Inside the tail of a pool robot a round 6 mm supply cable crosses a flat plastic cover on its way to a plug. A sleeve in the hood takes outside pulls of up to 100 N. What movement still comes past it must not reach the plug, and this small part has to stop it.

Datum: the point on the cover's face under the cable's middle. A tooth stands there across the cable, 5.4 mm long, 0.8 mm high and 2.3 mm wide at its base. Screw bosses lie flush in the cover 8.5 mm to each side, with pilot holes 8.5 mm deep for 2.9 mm thread-forming screws.

The cable is laid in from above, and the part follows from the same side. It sits in chlorinated water for years. Quantity: 40,000 a year.

Pressing a soft cable flat would hold it only until its jacket creeps. Bending it holds better. The saddle has two ribs, 2.8 mm before and behind the cover's tooth, each reaching 0.8 mm into the channel. The cable is forced into a shallow wave between three points. Each of them also pinches it by 0.7 mm, as only 5.3 mm is left between a rib and the cover, and between the tooth and the top of the saddle. The pinch eases as the jacket creeps, but the wave stays.

The channel is 6 mm wide and 6.1 mm high, so away from the ribs and the tooth the cable is guided but not crushed. The clamp comes to rest on the cover, which means the screws can't overtighten it.

The arch over the cable is 2.4 mm thick. It stands on a foot 24 mm long, 8 mm wide and 2.6 mm thick, with a 3.7 mm hole at each end.

Acetal doesn't rust or swell and is tough enough for the screws' heads. Its weak spot is chlorine, which slowly attacks its surface and makes it brittle. Moulded samples must therefore be aged in chlorinated water and checked for cracks before the grade is settled. The part is injection moulded. The core forms saddle, ribs and holes in one draw, so no slide is needed.

The part in CadQuery (millimetres):

```python
"""Cable clamp. Two ribs in its saddle bend the cable over the cover's tooth, so that nothing tugs at the plug."""

import cadquery as cq

DRAFT = 1.0
CLAMP_SCREW = 8.5
CABLE_D = 6
SADDLE_Z = 3.1
SMALL = (2.3, 6.5, 3.3)

clamp = (
    cq.Workplane("XZ")
    .center(0, SADDLE_Z)
    .circle(CABLE_D / 2 + 2.4)
    .extrude(5, both=True)
    .union(cq.Workplane("XZ").center(0, 2.6 / 2).rect(2 * CLAMP_SCREW + 7, 2.6).extrude(5, both=True))
    .cut(cq.Workplane("XZ").center(0, SADDLE_Z - 2.5).slot2D(5 + CABLE_D, CABLE_D, 90).extrude(5, both=True))
    .intersect(cq.Workplane("XY").rect(30, 8).extrude(10, taper=DRAFT))
)

crown = SADDLE_Z + CABLE_D / 2
for y in (-2.8, 2.8):
    rib = (
        cq.Workplane("YZ")
        .polyline([(y - 0.9, crown + 0.5), (y + 0.9, crown + 0.5), (y + 0.4, crown - 0.8), (y - 0.4, crown - 0.8)])
        .close()
        .extrude(2.6, both=True)
    )
    clamp = clamp.union(rib)

holes = (
    cq.Workplane("XY", origin=(0, 0, -1))
    .pushPoints([(-CLAMP_SCREW - 0.3, 0), (CLAMP_SCREW + 0.3, 0)])
    .circle((SMALL[2] + 0.4) / 2)
    .extrude(5)
)
clamp = clamp.cut(holes)

result = clamp
```
